This is the removable outer skin on the left of a site robot's cabinet, from the skirt at z = 345 mm to the shoulder at 1,745 mm; z is measured from the floor, and y runs back from the front face. Posts behind it have M5 threads at y = 45, 290 and 768, each at z = 420, 900, 1,300 and 1,600, and a 40 mm wide rail runs along the top with its upper face at 1,743. The hood covers the top as far as y = 200 and slopes at 38° from z = 1,690 in front. A separate air inlet needs the front corner free to y = 200, between z = 594 and 828. Its front sheet runs on down to the skirt at y = 23 to 25, and the skin must start behind it. Above z = 1,510 the skin must shield the mast to y = 950; lower down, 790 is enough. A 22 mm signal lamp sits at y = 335, z = 1,644, and warm air should escape near the top front. Doors swing back against the front edge. Build rate: 100 a year.

Twelve threads in the three posts hold the skin, so it needs no frame of its own. One sheet of 2 mm DC01, laser-cut, folded and painted, covers the whole side; a moulded or pressed panel of this size would need tools that 100 a year do not repay.

Two folds stiffen the free edges. In front, a 12 mm lip from z = 833 to 1,670 gives the opening doors a rounded edge to meet. On top, a 42 mm flange lies over the 40 mm rail and sheds water. It starts at y = 202, just behind the hood.

The outline follows its neighbours: cut back round the air inlet, sloped at 38° under the hood, and stepped from y = 790 to 950 beside the mast. The step slopes and has 20 mm radii, so nothing catches on it.

Five slots, 70 × 5 mm, near the top front let warm air out. The lamp has a 22.3 mm hole. Posts welded 723 mm apart can be 2 mm out, and 5.5 mm screw holes would leave the M5 screws only 0.25 mm each way. So all twelve are 8 mm, for 1.5 mm each way, with 15 mm washers under the screw heads. Shared between the front and rear posts, the 2 mm takes 1 mm at each, which leaves 1.1 mm up or down for threads that differ in height; 7 mm holes would leave none.

CAD program (CadQuery, mm):

```python
"""Left side panel, cut back for the air inlet. Origin on the floor, under its outer front edge; x runs inward."""

import math
import cadquery as cq

SKIN = 2  # sheet of panels, doors and skirts
SKIRT_Z1 = 345
SIDE_DEEP, EAR_DEEP, EAR_Z, EAR_FOOT_Z = 790, 950, 1510, 1450  # the side panel and its ear beside the mast
SIDE_LIP = 12  # the side panel's return on the face
HOOD_Z, SHOULDER_Z, HOOD_SLOPE = 1690, 1745, 38
HOOD_DEEP = 200
VENT_Y, VENT_Z0, VENT_Z1 = 200, 594, 828  # black air inlet at the left corner
DOOR_RAIL, DOOR_RAIL_ZS = (25, 12), (833, 1336, 1658)  # flat bars between the doors: depth, height; undersides
CONTROL_HOLE = 22.3
SIDE_LAMP_AT = (335, 1644)
SIDE_VENT_AT, SIDE_VENT = (110, 1640), (70, 5, 12)  # slots in the left side: length, width, pitch
TUBE = 40
POST_YS = (45, 290, 768)  # middles
SIDE_SCREW_ZS = (420, 900, 1300, 1600)
SIDE_SCREW_HOLE = 8  # 1.5 round an M5 screw, for posts welded up to 2 out; 15 mm washers cover it


def flange(start, end, out, height, t=SKIN, outer=2 * SKIN):
    """Folds a flange inward on the sheet's edge from start to end, which lies on the outer face, one outer radius (2 t as a rule) short of the corner."""
    run = cq.Vector(*end) - cq.Vector(*start)
    inner = outer - t
    s = math.sqrt(0.5)
    return (
        cq.Workplane(cq.Plane(origin=start, xDir=out, normal=run.toTuple()))
        .moveTo(0, 0)
        .threePointArc((outer * s, outer - outer * s), (outer, outer))
        .lineTo(outer, height)
        .lineTo(inner, height)
        .lineTo(inner, outer)
        .threePointArc((inner * s, outer - inner * s), (0, t))
        .close()
        .extrude(run.Length)
    )


def corner(y, z):
    """Selects the sheet's edge at this corner of the outline."""
    return cq.selectors.NearestToPointSelector((SKIN / 2, y, z))


BEND = 2 * SKIN  # outer radius of a fold
SIDE_SCREWS = [(y, z) for y in POST_YS for z in SIDE_SCREW_ZS]

top, lip_z1 = SHOULDER_Z - BEND, DOOR_RAIL_ZS[2] + DOOR_RAIL[1]
slope = math.tan(math.radians(HOOD_SLOPE))
back = [
    (BEND, HOOD_Z + BEND * slope),
    ((top - HOOD_Z) / slope, top),
    (EAR_DEEP, top),
    (EAR_DEEP, EAR_Z),
    (SIDE_DEEP, EAR_FOOT_Z),
    (SIDE_DEEP, SKIRT_Z1 + 1),
]
edge = DOOR_RAIL[0]
front = [
    (edge, SKIRT_Z1 + 1),
    (edge, VENT_Z0 - 22),
    (edge + 22, VENT_Z0),
    (VENT_Y, VENT_Z0),
    (VENT_Y, VENT_Z1),
    (BEND, VENT_Z1),
]

panel = (
    cq.Workplane("YZ")
    .polyline(front + back)
    .close()
    .extrude(SKIN)
    .edges(corner(EAR_DEEP, top))
    .fillet(12)
    .edges(corner(EAR_DEEP, EAR_Z))
    .fillet(20)
    .edges(corner(SIDE_DEEP, EAR_FOOT_Z))
    .fillet(20)
)
panel = panel.union(flange((0, BEND, DOOR_RAIL_ZS[2 - 2]), (0, BEND, lip_z1), (0, -1, 0), SIDE_LIP))
panel = panel.union(flange((0, HOOD_DEEP + 2, top), (0, EAR_DEEP - 14, top), (0, 0, 1), TUBE + SKIN))

panel = (
    panel.pushPoints(SIDE_SCREWS)
    .circle(SIDE_SCREW_HOLE / 2)
    .cutBlind(SKIN)
    .pushPoints([SIDE_LAMP_AT])
    .circle(CONTROL_HOLE / 2)
    .cutBlind(SKIN)
    .center(*SIDE_VENT_AT)
    .rarray(1, SIDE_VENT[2], 1, 5)
    .slot2D(*SIDE_VENT[:2])
    .cutBlind(SKIN)
)

result = panel
```
